- Fixes the speed of a small air cylinder, so that its jaws neither slam nor lag. No adjustment is wanted.
- One sits behind each of the cylinder's two M3 ports: 8,000 a year.
- Datum: the port's outer face. The hole is 2.0 mm in diameter from a depth of 5.15 to 7.8 mm and goes on at 1.5 mm. The M3 thread in front must stay free.
- Cylinder: 16 mm bore, 5.9 mm stroke, about 1.2 cm³ a stroke. It should take 30 to 65 ms at 6 bar.
- Air flows both ways, at 2 to 8 bar, filtered to 40 µm.
- It must stay put in anodised aluminium without glue.

A plain plug with one hole is enough, since the speed is fixed. The hole is 0.5 mm, for which I estimate 44 to 55 ms a stroke, to be tested. It is over ten times the filter's 40 µm, so it should not clog.

Brass wire is turned, drilled and parted in one chucking, the cheapest way to a small round part with a true hole.

The outside is 2.02 mm, a press fit of 0.02 mm in the 2.0 mm hole, so no thread or glue is needed. A 0.2 mm chamfer on the leading end starts it straight. It is pushed in until it meets the step to 1.5 mm, which sets its depth and backs it against incoming air. At 2 mm long it ends 0.65 mm short of the seat's mouth and leaves the port's thread free.

CAD program (CadQuery, mm):

```python
"""Restrictor. Z = 0 is its outer end, 5.8 mm deep from the port's outer face; +Z points inward, to the leading end."""

import cadquery as cq

EDGE_BREAK = 0.2
RESTRICTOR_D, RESTRICTOR_L, RESTRICTOR_TIGHT = 2, 2, 0.02
ORIFICE_D = 0.5  # about 44 ms to open and 55 ms to close at 6 bar

restrictor = (
    cq.Workplane("XY")
    .circle((RESTRICTOR_D + RESTRICTOR_TIGHT) / 2)
    .extrude(RESTRICTOR_L)
    .faces(">Z")
    .edges()
    .chamfer(EDGE_BREAK)
    .faces(">Z")
    .workplane(origin=(0, 0, 0))
    .hole(ORIFICE_D)
)

result = restrictor
```
